- Limits a valve actuator's pinion to 90° of travel by meeting two adjustable screws.
- Datum: pinion axis z, with z = 0 at the middle of the actuator; y points to the back. Angles are for the valve shut.
- Pinion: hexagon 20.95 mm across flats, z = 23 to 40, two flats facing ±y. Under it, a 24 mm round shoulder from z = 21 to 23 carries the cam. It is pushed up through the cam from below, unseen.
- Stop screws: M10, parallel to y, at x = ±15, z = 28. Their tips stand at y = 15 and adjust by 5° of travel either way. The screw at x = −15 stops the shut end. Opening is anticlockwise from above.
- Load: 121 N m against one screw, at every stroke for 50,000 cycles.
- Room: racks pass below z = 21; a thrust washer lies above z = 41. Round it is an 83 mm cylinder along x, with a 32 mm recess in its roof.
- 3,000 needed yearly.

At 15 mm from the axis, each screw pushes back with 121 / 0.015 = 8.1 kN. I use 42CrMo4, hardened, because the screw tips strike the same two spots all its life. Investment casting forms the plate and its hub together; only the hexagon is broached.

Two flat faces at right angles, both 15 mm from the axis, give the 90°. A 15 mm radius joins them. A square corner would reach out 21 mm and jam against the other screw.

The plate is 10 mm thick, centred on the screws when its underside is at z = 23, and its outer radius is 24 mm. The faces therefore extend 18.7 mm sideways, past the screw's centre, while the plate's top edge still clears the cylinder by 0.7 mm.

A 28 mm hub carries the hexagon up to z = 40.7, which leaves 0.3 mm under the thrust washer while the cam's underside is at z = 23. A wide 30° cone at the bottom guides the pinion in. Its 24.6 mm mouth slips 0.5 mm down over the pinion's 24 mm shoulder, so the cam comes to rest at z = 22.5, still 1.5 mm above the racks. From there it can ride up 0.8 mm before the washer stops it, and even then the plate clears the cylinder by over 0.4 mm.

The part in OpenSCAD (millimetres):

```openscad
// Stop cam. z = 0 here is its underside, drawn for z = 23 on the actuator.

$fn = 96;
eps = 0.01;

LEAD_ANGLE = 30;
STOP_CAM_T = 10;
STOP_CAM_H = 17.7;
STOP_CAM_R = 24;
STOP_FACE = 15;
HEXAGON = 21;

boss_r = STOP_FACE - 1;
boss_fillet = 0.8;
lead_in_size = 1.8;

// two faces at right angles meet the stop screws
module cam_outline() {
    intersection() {
        hull() {
            circle(r = STOP_FACE);
            polygon([
                [0.5 - STOP_CAM_R, STOP_FACE],
                [0.5 - STOP_CAM_R, -30],
                [STOP_FACE, -30]
            ]);
        }
        circle(r = STOP_CAM_R);
    }
}

// A round boss with a fillet at its foot, rooted in the plate.
module boss() {
    rotate_extrude()
        polygon(concat(
            [[0, STOP_CAM_T - 1], [STOP_FACE - 0.1, STOP_CAM_T]],
            [for (i = [0:12])
                let (a = 270 - i * 90 / 12)
                [boss_r + boss_fillet + boss_fillet * cos(a),
                 STOP_CAM_T + boss_fillet + boss_fillet * sin(a)]],
            [[boss_r, STOP_CAM_H], [0, STOP_CAM_H]]
        ));
}

// A cone that widens toward the mouth of a hole of diameter d at z = 0.
module lead_in(d, size) {
    translate([0, 0, -eps])
        cylinder(
            h = 2 * size / tan(LEAD_ANGLE) + eps,
            r1 = d / 2 + size + eps * tan(LEAD_ANGLE),
            r2 = d / 2 - size
        );
}

module stop_cam_casting() {
    difference() {
        union() {
            linear_extrude(STOP_CAM_T) cam_outline();
            boss();
        }
        lead_in(HEXAGON, lead_in_size);
    }
}

difference() {
    stop_cam_casting();
    translate([0, 0, -eps])
        cylinder(h = STOP_CAM_H + 2 * eps, r = HEXAGON / 2 / cos(30), $fn = 6);
}
```
